Inside an electric cylinder, this part joins the ball nut to the hollow rod and guides both. Datum: its rear face, against the nut's flange.
- Nut: 36 mm body reaching 41 mm in; six M6 screws on a 47 mm circle, at ±22.5° and 67.5° from the side and opposite, enter 10 mm.
- Rod: 40 mm, with an M36 x 1.5 tail 16 mm long behind its shoulder. Air inside it must escape, but not through the nut.
- Barrel: 63 mm bore, with 10.4 mm wide grooves at top and bottom.
- Two plastic keys, 26.08 x 10.08 x 9 mm with 3.54 mm corners, run in the grooves with their tops 35 mm from the axis.
- Two split guide rings, 9.5 x 1.5 mm, and a magnet band, 54 x 61.5 x 5 mm, are bought.
- A front stop lies 176 mm ahead at home and must be met after 110 mm.
- 7.5 kN either way, 7 N m. 500 a year.

The front stop sets the length: 176 - 110 = 66 mm. I turn the piston from 6061 to 62 mm, so only the rings touch the bore. Their grooves have a 59.9 mm root, which puts the rings at 62.9 mm. They start at 4 and 54.5 mm, near the two ends, to steady the rod. These grooves and the 36 mm nut seat are cut in one chucking, so nut and bore share an axis.

The rod screws in ahead of the nut, and its shoulder seats in a 40 mm pilot, 4 mm deep. Push goes through that shoulder; pull goes through the thread.

The key pockets are milled 26 x 10 mm, 0.08 under the keys for a press fit. Their floors lie 26 mm from the axis, with 8 mm of metal above the nut. The magnet's groove sits between pockets and front ring.

A 3 mm hole crosses at 44 mm, between the nut's end and the rod's thread, and lets air into the barrel's grooves.

The part in CadQuery (millimetres):

```python
"""Piston."""

import math
import cadquery as cq

CHAMFER = 0.5
EDGE = 0.3
DRILL_POINT = 118
TAP_DRILL = {3: 2.5, 4: 3.3, 5: 4.2, 6: 5, 8: 6.8}
BORE = 63
NUT_D = 36
NUT_CIRCLE = 47
NUT_TURN = 22.5  # brings the grease nipple under the barrel's port
NUT_ANGLES = [NUT_TURN + side + step for side in (0, 180) for step in (-45, 0, 45)]
PISTON_D, PISTON_L, PISTON_PILOT_L = 62, 66, 4
NUT_SCREW = 6
PISTON_TAP_DEPTH = 13
PISTON_DRILL_DEPTH = 16
WEAR_ROOT = 59.9
WEAR_W = 9.7
WEAR_Z = (4, 54.5)
MAGNET_ROOT = 53.9
MAGNET_W = 5
MAGNET_Z = 48
POCKET_L, POCKET_W, POCKET_R = 26, 10, 3.5
BLOCK_H = 9
BLOCK_Z = 28
BLOCK_SEAT = 26
PISTON_VENT, PISTON_VENT_Z = 3, 44  # the air in the rod goes to the guide grooves, and not through the nut
ROD_D = 40


def polar(radius, angle):
    return radius * math.cos(math.radians(angle)), radius * math.sin(math.radians(angle))


NUT_HOLES = [polar(NUT_CIRCLE / 2, angle) for angle in NUT_ANGLES]


def point_length(d):
    return d / 2 / math.tan(math.radians(DRILL_POINT / 2))


def turned(points):
    """A closed outline of (radius, z), revolved about Z."""
    return cq.Workplane("XZ").polyline(points).close().revolve(360, (0, 0, 0), (0, 1, 0))


PISTON_BORE = [
    (0, 0),
    (NUT_D / 2 + CHAMFER, 0),
    (NUT_D / 2, CHAMFER),
    (NUT_D / 2, PISTON_L - PISTON_PILOT_L),
    (ROD_D / 2, PISTON_L - PISTON_PILOT_L),
    (ROD_D / 2, PISTON_L - CHAMFER),
    (ROD_D / 2 + CHAMFER, PISTON_L),
    (0, PISTON_L),
]
PISTON_GROOVES = [(WEAR_ROOT, z, WEAR_W) for z in WEAR_Z] + [(MAGNET_ROOT, MAGNET_Z, MAGNET_W)]

piston = cq.Workplane("XY").circle(PISTON_D / 2).extrude(PISTON_L).edges("%CIRCLE").chamfer(CHAMFER)
piston = piston.cut(turned(PISTON_BORE))

for root, z, width in PISTON_GROOVES:
    groove = cq.Workplane("XY", origin=(0, 0, z)).circle(BORE / 2).circle(root / 2).extrude(width)
    piston = piston.cut(groove)

pocket = cq.Workplane("XY").box(POCKET_W, BLOCK_H, POCKET_L).edges("|Y").fillet(POCKET_R)
for side in (1, -1):
    piston = piston.cut(pocket.translate((0, side * (BLOCK_SEAT + BLOCK_H / 2), BLOCK_Z)))

vent = cq.Workplane("XZ", origin=(0, 0, PISTON_VENT_Z)).circle(PISTON_VENT / 2).extrude(PISTON_D / 2, both=True)
piston = piston.cut(vent)

tap_drill = TAP_DRILL[NUT_SCREW]
screw_hole = turned([
    (0, 0),
    (NUT_SCREW / 2 + EDGE, 0),
    (NUT_SCREW / 2, EDGE),
    (NUT_SCREW / 2, PISTON_TAP_DEPTH),
    (tap_drill / 2, PISTON_TAP_DEPTH),
    (tap_drill / 2, PISTON_DRILL_DEPTH),
    (0, PISTON_DRILL_DEPTH + point_length(tap_drill)),
])
for x, y in NUT_HOLES:
    piston = piston.cut(screw_hole.translate((x, y, 0)))

result = piston
```
